A 15.88 mm aluminium table plate carries a small robot and needs support between its two side rails. Design the cross member; each machine has two, so 24 a year. The side rails are 45 mm square with T-slots on their centrelines, and their facing sides are 635 mm apart. Take their top faces as datum: the plate lies on them and must also lie on your member. At each end a corner bracket, 35 mm a leg and with one M8 screw per leg, joins it to the rail at the rail's mid-height. We shift the members along the rails when a robot is placed differently. Worst case is the whole 41 kg robot over the middle of one member, 400 N, with less than 0.5 mm of sag. The air is dry.

The plate needs a flat top level with the rails, and the brackets need a slot at mid-height. A piece of 45 x 45 slotted profile gives both, so it is sawn from 6063-T6 bar to 635 mm and sits between the rails.

I check it as a simple beam and ignore the plate's help. The section has about 154,000 mm⁴, so 400 N at mid-span sags it 400 x 635³ / (48 x 70,000 x 154,000) = 0.2 mm. The stress is about 9 MPa.

I drill nothing. Screws into the ends would need holes in the side rails and would fix the member's place, while brackets in slots let it slide. The only other work is a 0.3 mm edge break on both sawn ends.

CAD program (FreeCAD, mm):

```python
"""Bearer: the cross member. It runs along z from 0, centred on the z axis, with y up; the side rails' top faces lie at y = 22.5."""

import FreeCAD as App
import Part
from FreeCAD import Vector

EDGE_BREAK = 0.3

BAR = 45  # slotted profile 45 x 45, slot 10
HALF = BAR / 2
SLOT, LIP = 10, 4.5
CHAMBER, CHAMBER_DEEP = 20.2, 10
SLOT_FLOOR, SLOT_DEEP = 13.2, 13.5
CORE = 10.2  # tapping size for M12
VOID, SKIN, BAR_R = 8, 2.2, 3
WIDTH = 770
LEFT_X = BAR
RIGHT_X = WIDTH - BAR
CROSS_L = RIGHT_X - LEFT_X - BAR


def symmetric(*right):
    return [*right, *((-x, y) for x, y in reversed(right))]


def slot_outline():
    return symmetric((SLOT / 2, 1), (SLOT / 2, -LIP), (CHAMBER / 2, -LIP), (CHAMBER / 2, -CHAMBER_DEEP), (SLOT_FLOOR / 2, -SLOT_DEEP))


def make_bar(length):
    bar = Part.makeBox(BAR, BAR, length, Vector(-HALF, -HALF, 0))
    bar = bar.makeFillet(BAR_R, [e for e in bar.Edges if e.BoundBox.ZLength > length / 2])

    points = [Vector(x, HALF + y, 0) for x, y in slot_outline()]
    slot = Part.Face(Part.makePolygon(points + points[:1])).extrude(Vector(0, 0, length))
    cuts = [slot.rotated(Vector(0, 0, 0), Vector(0, 0, 1), a) for a in range(0, 360, 90)]

    low, high = -HALF + SKIN, HALF - SKIN - VOID
    cuts += [Part.makeBox(VOID, VOID, length, Vector(x, y, 0)) for x in (low, high) for y in (low, high)]
    cuts.append(Part.makeCylinder(CORE / 2, length))
    bar = bar.cut(cuts).Solids[0]

    ends = [f for f in bar.Faces if f.BoundBox.ZLength < 0.01]
    return bar.makeChamfer(EDGE_BREAK, [e for end in ends for e in end.OuterWire.Edges])


result = make_bar(CROSS_L)
Part.show(result)
```
